- Arm that presses a heated blade on tape. Lengths run from the pivot toward the blade, widths outward from the bracket's inner face.
- Pivot: 8 mm pin in an oil-soaked bronze bush, 12 mm outside, 12 long. Bracket cheeks at widths 10 and 36.5. The pin's shoulder holds the lever at 33; a micrometer shifts both from −0.5 to +3.4.
- Cylinder at length 42, width 27.5, fixed sideways. Its 4 mm screw pulls down through the lever with 45 N, against a 9 N return spring.
- Blade's heater block, 200 °C: carried at length 77 by a 10 mm insulator, whose collar ends at width 20 and whose clamp ring begins at 41. A 4 mm pin at length 62 steadies the block.
- Blade force: (45 − 9) × 42 / 77 = 20 N, at width −15.
- The heater's leads are clipped on top, 16.5 from the pivot.
- 6 million strokes of 2.5° a year; 120 levers.

The lever starts and stops 6 million times a year, so it should be light. Milled from 6061 it weighs 25.4 cm³ × 2.7 = 69 g, against 200 g in steel.

It is a bar 13 mm wide and 20 mm high. The height leaves 4 mm of metal above and below the bush and 5 mm above and below the insulator. At the blade's end a boss widens it to 21 mm, which gives the insulator a longer seat. The inner corner there has a 5 mm radius for the cutter.

The cylinder stays put while the lever shifts sideways, so its screw passes through a slot 5.5 mm wide with 3.9 mm of travel. This is the weakest section, with 3.6 mm of wall left. It carries 20 × 35 = 700 N mm, or 700 / (3.6 × 20² / 6) = 3 MPa. The blade also twists it, as it presses far to the side. The slot's walls are 1.35 and 2.25 mm thick, with their middles 11.2 mm apart, and the blade is 47 mm from the outer one. So the thin inner one takes 20 × 47 / 11.2 = 84 N, or 1.5 × 84 / (1.35 × 20) = 4.7 MPa of shear. 6061-T6 stands some 95 MPa in fatigue, so both are small.

An oil hole from the top just breaks into the bush's side, so the bush can be re-oiled in place. Anodising protects the surface.

CAD program (build123d, mm):

```python
"""Front head lever. The origin is on the pivot's axis, at the bracket's inner face; lengths run toward -x, widths toward +y, and z is up."""

from math import acos, sin, tan
from typing import NamedTuple
from build123d import *

PX = (1, 0, 0)
PY = (0, 1, 0)
UP = (0, 0, 1)
DOWN = (0, 0, -1)
CUT = Mode.SUBTRACT
HOME = Location()
SIDES = (-1, 1)  # rear, front
BUTTON = "ISO7380"
GRUB = "ISO4026"
PITCH = {3: 0.5, 4: 0.7, 5: 0.8, 6: 1, 8: 1.25, 14: 2}
DOWEL_PRESS = 0.02
LEAD_IN = 0.4


def seat(at, way, across=None):
    """A frame at a point, with its z along way."""
    return Plane(at, x_dir=across or (PY if abs(way[0]) > 0.999 else Vector(PX) - Vector(way) * way[0]), z_dir=way).location


def about(middle, size):
    return middle - size / 2, middle + size / 2


class Screws(NamedTuple):
    """A set of like screws. Each seat lies under a head, with its z pointing away from the work. Those in hubs and levers go in with thread locker."""
    kind: str
    d: int
    length: int
    seats: list

    def on(self, *frames):
        return self._replace(seats=[f * s for f in frames for s in self.seats])

    def pair(self, frames):
        rear = [seat((s.position.X, -s.position.Y, s.position.Z), ((w := s.z_axis.direction).X, -w.Y, w.Z)) for s in self.seats]
        return self._replace(seats=[frames[0] * s for s in rear] + [frames[1] * s for s in self.seats])

    def side(self, k):
        half = len(self.seats) // 2
        return self._replace(seats=self.seats[k * half:(k + 1) * half])


def screws(kind, d, length, way, *points):
    return Screws(kind, d, length, [seat(p, way) for p in points])


PIVOT_BUSH_D = 12
INSULATOR_D = 10
SHOE_PIN_D = 4
BRACKET_X = (-16.5, 18.5)
LEVER_Y, LEVER_HALF, LEVER_BOSS_Y, OIL_HOLE_D, OIL_HOLE_X = (20, 33), 10, 41, 4.2, (0, -7.5)
SHOE_X = -77
SHOE_PIN_X = 15
SEAM_RANGE = (-0.5, 3.4)
RAM_X = -42
RAM_Y = 27.5
LEAD_CLIP_X, LEAD_CLIP_Y, LEAD_CLIP_T, LEAD_CLIP_REACH = -27, sum(LEVER_Y) / 2, 1.2, 10.5
LEAD_CLIP_SCREW = screws(BUTTON, 4, 8, UP, (LEAD_CLIP_X + LEAD_CLIP_REACH, LEAD_CLIP_Y, LEVER_HALF + 2 * LEAD_CLIP_T))


def profile(plane, corners):
    """A closed sketch through corners (u, v) or (u, v, radius)."""
    points, runs = [Vector(c[0], c[1]) for c in corners], []
    for k, (p, corner) in enumerate(zip(points, corners)):
        if len(corner) == 2:
            runs.append((p, None, p))
            continue
        a, b = (points[k - 1] - p).normalized(), (points[(k + 1) % len(points)] - p).normalized()
        half, r = acos(a.dot(b)) / 2, corner[2]
        runs.append((p + a * (r / tan(half)), p + (a + b).normalized() * (r / sin(half) - r), p + b * (r / tan(half))))
    with BuildSketch(plane) as sketch:
        with BuildLine():
            for (start, middle, end), following in zip(runs, runs[1:] + runs[:1]):
                if middle is not None:
                    ThreePointArc(start, middle, end)
                if (following[0] - end).length > 1e-6:
                    Line(end, following[0])
        make_face()
    return sketch.sketch


def oblong(u, v, r=0):
    return [(a, b, r) if r else (a, b) for a, b in ((u[0], v[0]), (u[1], v[0]), (u[1], v[1]), (u[0], v[1]))]


def prism(axis, corners, span, mode=Mode.ADD):
    """A profile extruded along "x" (corners in y, z), "y" (x, z) or "z" (x, y)."""
    low, high = sorted(span)
    plane = {"x": Plane.YZ.offset(low), "y": Plane.XZ.offset(-high), "z": Plane.XY.offset(low)}[axis]
    extrude(profile(plane, corners), amount=high - low, dir=plane.z_dir, mode=mode)


def boss(d, span, *places, mode=Mode.ADD):
    with Locations(*[p * Pos(0, 0, sum(span) / 2) for p in places or [HOME]]):
        Cylinder(d / 2, abs(span[1] - span[0]), mode=mode)


def bore(d, span, *places):
    boss(d, span, *places, mode=CUT)


def fit_bore(d, span, place=HOME, mouths=1):
    """A reamed or bored hole, with a lead-in at the first end of span or at both."""
    bore(d, span, place)
    for mouth, far in (span, span[::-1])[:mouths]:
        with Locations(place * seat((0, 0, mouth), UP if far > mouth else DOWN)):
            Cone(d / 2 + LEAD_IN, d / 2, LEAD_IN, align=(Align.CENTER, Align.CENTER, Align.MIN), mode=CUT)


def slot(x, y, width, z):
    """An upright slot between two centres along y."""
    prism("z", oblong(about(x, width), (min(y) - width / 2, max(y) + width / 2), width / 2), z, CUT)


def drilled(d, depth, *places):
    """Blind holes under the places, with the drill's point."""
    bore(d, (-depth, 0), *places)
    with Locations(*[p * Pos(0, 0, -depth) * Rot(180, 0, 0) for p in places]):
        Cone(d / 2, 0, 0.3 * d, align=(Align.CENTER, Align.CENTER, Align.MIN), mode=CUT)


def tapped(s, through=0, spare=2):
    """Tapped holes: through to that depth under the seat, or blind, spare pitches past the screw with the tap drill two more."""
    pitch, above = PITCH[s.d], 6 if s.kind == GRUB else 0
    bore(s.d, (-(through or s.length + spare * pitch), above), *s.seats)
    if not through:
        drilled(s.d - pitch, s.length + (spare + 2) * pitch, *s.seats)


def along_y(x, z):
    return seat((x, 0, z), PY)


side = 1

(y0, y1), z = LEVER_Y, about(0, 2 * LEVER_HALF)
x0, x1 = about(SHOE_X, 17)
with BuildPart() as part:
    prism("z", [(x0, y0), (BRACKET_X[1], y0), (BRACKET_X[1], y1), (x1, y1, 5), (x1, LEVER_BOSS_Y), (x0, LEVER_BOSS_Y)], z)
    fit_bore(PIVOT_BUSH_D, (y1, y0), along_y(0, 0))
    bore(OIL_HOLE_D, (0, LEVER_HALF), Pos(OIL_HOLE_X[SIDES.index(side)], (y0 + y1) / 2))  # oil soaks from here into the sintered bush
    bore(INSULATOR_D, (y0, LEVER_BOSS_Y), along_y(SHOE_X, 0))
    bore(SHOE_PIN_D - DOWEL_PRESS, (y0, LEVER_BOSS_Y), along_y(SHOE_X + SHOE_PIN_X, 0))
    slot(RAM_X, [RAM_Y - s for s in SEAM_RANGE], 5.5, z)
    tapped(LEAD_CLIP_SCREW)
    if side < 0:
        mirror(about=Plane.XZ, mode=Mode.REPLACE)

result = part.part
```
